- Covers and clamps the joint where two sheet walls of a stove meet at an upright corner. It is seen from the room.
- Datum: the sharp corner where the outer faces would meet, at the underside of the floor.
- The walls are bevelled at 45 degrees, cutting 11 mm off each face, and overlap there. M5 screws enter the bevel square to it, 52 and 387 mm up; their heads are 9.5 mm across.
- The cooktop's underside is 444 mm up.
- Along the bottom, trim stands 2.8 mm proud of each wall and ends 27.5 mm from the corner. A separate shoe will wrap both trim and column at that level.
- Warm walls, wet cloths, knocks from pans.
- 8,000 a year.

A bright corner that is wiped daily suggests 430 stainless, polished, and 0.8 mm is stiff enough once folded. The section is the same all along, so it is a cut strip with bends.

Its middle flat lies on the bevel and is pulled down by the two screws, which clamp both walls behind it. From there the sheet turns through 10 mm radii and slopes back to touch each wall 27 mm from the corner, just clear of the trim. At its crests the column stands about 2.2 mm proud, just under the trim's 2.8 mm, so the shoe can pass over both.

The radii leave about 11 mm of flat, enough for a 9.5 mm screw head; much larger radii would lift the head's edges. The column is 443.5 mm long and stops 0.5 mm below the cooktop, so it carries none of its weight.

The model, in FreeCAD:

```python
"""Column. Heights are from the room's floor; the datum corner is at z = 225."""

import FreeCAD as App
import Part
from FreeCAD import Vector

BASE_Z = 225
TOP_Z = 685
FLOOR_T = 2
TRIM_T = 0.8
CORNER = 11
COLUMN_W, COLUMN_R, COLUMN_SCREW_Z = 27, 10, (277, 612)
M5_HOLE = 5.8
TOP_H = 16
WALL_TOP = TOP_Z - TOP_H


def sheet_outline(line, t):
    """Near and far points of a sheet t thick that lies to the left of a line."""
    near = [Vector(*p) for p in line]
    lefts = [Vector(0, 0, 1).cross(b - a).normalize() for a, b in zip(near, near[1:])]
    far = [
        p + (m + n) * (t / (1 + m.dot(n)))
        for p, m, n in zip(near, lefts[:1] + lefts, lefts + lefts[-1:])
    ]
    return near, far


crest = CORNER + FLOOR_T
height = WALL_TOP - 0.5 - BASE_Z
near, far = sheet_outline(
    [
        (COLUMN_W, 0, BASE_Z),
        (crest, -FLOOR_T, BASE_Z),
        (-FLOOR_T, crest, BASE_Z),
        (0, COLUMN_W, BASE_Z),
    ],
    TRIM_T,
)
outline = Part.makePolygon(near + far[::-1] + near[:1])
column = Part.Face(outline).extrude(Vector(0, 0, height))

# the two bends, inside and outside
for corners, radius in ((near[1:3], COLUMN_R), (far[1:3], COLUMN_R + TRIM_T)):
    bends = [
        edge
        for edge in column.Edges
        for p in corners
        if all(Vector(v.X - p.x, v.Y - p.y, 0).Length < 1e-4 for v in edge.Vertexes)
    ]
    column = column.makeFillet(radius, bends)

# screw holes through the flat across the corner
outward = Vector(-1, -1, 0).normalize()
holes = [
    Part.makeCylinder(M5_HOLE / 2, 4, Vector(CORNER / 2, CORNER / 2, z) - outward * 2, outward)
    for z in COLUMN_SCREW_Z
]

result = column.cut(holes)
Part.show(result)
```
